A robot's drive column, lowered through a Ø264 port and used in air at up to 40 °C, needs a lower end plate that ties its frame together and carries its electrics. Measured from the column's axis, the spine above has M6 threads at (0, 109) and (±38, 109) and Ø5 dowels at (±22, 109), 4 mm proud; two uprights, which may pull up with 4,200 N together and whose tops bear on a ring bolted under the robot's steel flange, have M6 threads at (±42, −82) and (±42, −102); a socket bracket needs M4 at (84, ±56), a cable clip M4 at (14, 62), and a circuit board M3 at (−42, ±50) and (−102, ±50). Two half-round covers, 2 mm thick and Ø256 inside, close on the rim with M2.5 screws at ±32° and ±82° from the x axis on both sides; their top edges stand in a groove, and each has a Ø3.2 hole on the x axis, level with the screws; at yearly service an unscrewed cover must stay hanging until a hand pulls it off from below. We build 300 columns a year.

A disc of 6061-T6, turned to Ø256 x 12, gives the covers their seat; with them the column is Ø260 and passes the port with 2 mm all round.

Seven M6 screws come from below, with heads sunk 6.5 mm, which leaves 5.5 mm under each. If the uprights' whole pull came here, each of their four screws would take 4,200/4 = 1,050 N. But the plate could pass that pull on to the spine only by bending over 109 + 92 = 201 mm, some 5 mm at that load, while the uprights give mere hundredths against the ring above. So the ring takes nearly all of it.

One dowel enters a round hole and the other a slot 6 long and 5 wide that points at the first. The pair fixes position and heading, yet an error in the dowels' spacing cannot jam it. Both pockets are 4.5 deep, so the dowels do not bottom.

The rim has the covers' M2.5 threads at mid-thickness, and between them, at 0° and 180°, a Ø3 hole 6 deep. An 8 mm pin pressed in there stands out 2 mm, just the cover's thickness, and holds an unscrewed cover. Beside each pin a Ø30 notch, 7 deep in the underside, lets a finger behind the sheet.

CAD program (build123d, mm):

```python
"""Bottom plate."""

import math
from build123d import *

LEAD_IN = 0.5
DOWEL_D = 5
DOWEL_OUT = 4.5
DOWEL_SLOT = 6  # the second dowel of a pair stands in a slot so long, which points at the first
PIN_D = 3
PIN_L = 8
PITCH = {2.5: 0.45, 3: 0.5, 4: 0.7, 5: 0.8, 6: 1, 8: 1.25, 16: 2}
CLEAR = {2.5: 2.9, 3: 3.4, 4: 4.5, 5: 5.5, 6: 6.6, 8: 9}
COUNTERBORE = {3: 6.5, 4: 8, 5: 10, 6: 11, 8: 15}
UP = (0, 0, 1)
DOWN = (0, 0, -1)
ABOVE, BELOW = (Align.CENTER, Align.CENTER, Align.MIN), (Align.CENTER, Align.CENTER, Align.MAX)


def polar(radius, angle, x=0, y=0):
    return x + radius * math.cos(math.radians(angle)), y + radius * math.sin(math.radians(angle))


def circle(diameter, count, start=0, x=0, y=0):
    """Points evenly spaced on a bolt circle."""
    return [polar(diameter / 2, start + 360 * k / count, x, y) for k in range(count)]


def pairs(*points):
    """Each point and its mirror image in the X axis."""
    return [(x, side * y) for x, y in points for side in (1, -1)]


def corners(x, y):
    return pairs((x, y), (-x, y))


COLUMN_D = 256
END_T = 12
COVER_T = 2
SPINE_Y = 100
SPINE_STEPS = ((132, 8), (92, 18), (72, 21))  # wide and thick: the back is stepped to lie within the covers
UPRIGHT_X = 42
SCREW_Y = -92  # the uprights' middle, where the lift's ball screw stands between them
UPRIGHT_HOLES = (-10, 10)
CAGE_BOLTS_SPINE, CAGE_DOWELS = ([(x, SPINE_Y + SPINE_STEPS[1][1] / 2) for x in row] for row in ((-38, 0, 38), (-22, 22)))
CAGE_BOLTS = CAGE_BOLTS_SPINE + [(side * UPRIGHT_X, SCREW_Y + y) for side in (1, -1) for y in UPRIGHT_HOLES]
COVER_ANGLES = (-82, -32, 32, 82)
GRIP_D = 30
GRIP_H = 7
GRIP_ANGLE = 15
SOCKET_PLATE_BOLTS = pairs((84, 56))
BOARD_X = -72
BOARD_W = 70
BOARD_L = 110
BOARD_HOLES = corners(BOARD_W / 2 - 5, BOARD_L / 2 - 5)
LEAD_CLIP_BOLT = (14, 62)


def spot(x, y, z, out=UP):
    """A place on a face, its Z axis pointing out of the metal."""
    return Location(Plane((x, y, z), z_dir=out))


def spots(points, z, out=UP):
    return [spot(x, y, z, out) for x, y in points]


def sunk(size):
    """How deep a cap screw's head is let in."""
    return size + 0.5


def drill(at, diameter, depth):
    with Locations(*at):
        Cylinder(diameter / 2, depth, align=BELOW, mode=Mode.SUBTRACT)


def tap(at, size, depth):
    """Blind tapped holes, drilled three pitches deeper than the thread."""
    drill(at, size, depth)
    drill(at, size - PITCH[size], depth + 3 * PITCH[size])


def dowel_slot(first, second):
    """At the second dowel of a pair: its flanks set the heading, and its length takes up the error in the dowels' distance."""
    with BuildSketch(mode=Mode.PRIVATE) as slot:
        SlotOverall(DOWEL_SLOT, DOWEL_D)
    extrude(Plane(second.position, second.position - first.position, Plane(second).z_dir) * slot.sketch, -DOWEL_OUT, mode=Mode.SUBTRACT)


def counterbore(at, size, depth, sink=None):
    drill(at, CLEAR[size], depth)
    drill(at, COUNTERBORE[size], sink or sunk(size))


def rim_spots(radius, turns=(0, 180), angles=COVER_ANGLES):
    return [spot(*polar(radius, turn + angle), END_T / 2, (*polar(1, turn + angle), 0)) for turn in turns for angle in angles]


dowels = spots(CAGE_DOWELS, END_T)
with BuildPart() as part:
    Cylinder(COLUMN_D / 2, END_T, align=ABOVE)
    chamfer(part.edges().filter_by(GeomType.CIRCLE), LEAD_IN)
    drill(dowels[:1], DOWEL_D, DOWEL_OUT)
    dowel_slot(*dowels)
    counterbore(spots(CAGE_BOLTS, 0, DOWN), 6, END_T)
    drill(spots([*SOCKET_PLATE_BOLTS, LEAD_CLIP_BOLT], END_T), 4, END_T)
    drill(spots([(BOARD_X + x, y) for x, y in BOARD_HOLES], END_T), 3, END_T)
    tap(rim_spots(COLUMN_D / 2), 2.5, 7)
    drill(rim_spots(COLUMN_D / 2, angles=[0]), PIN_D, PIN_L - COVER_T)
    drill(spots(circle(COLUMN_D, 2, GRIP_ANGLE), 0, DOWN), GRIP_D, GRIP_H)

result = part.part
```
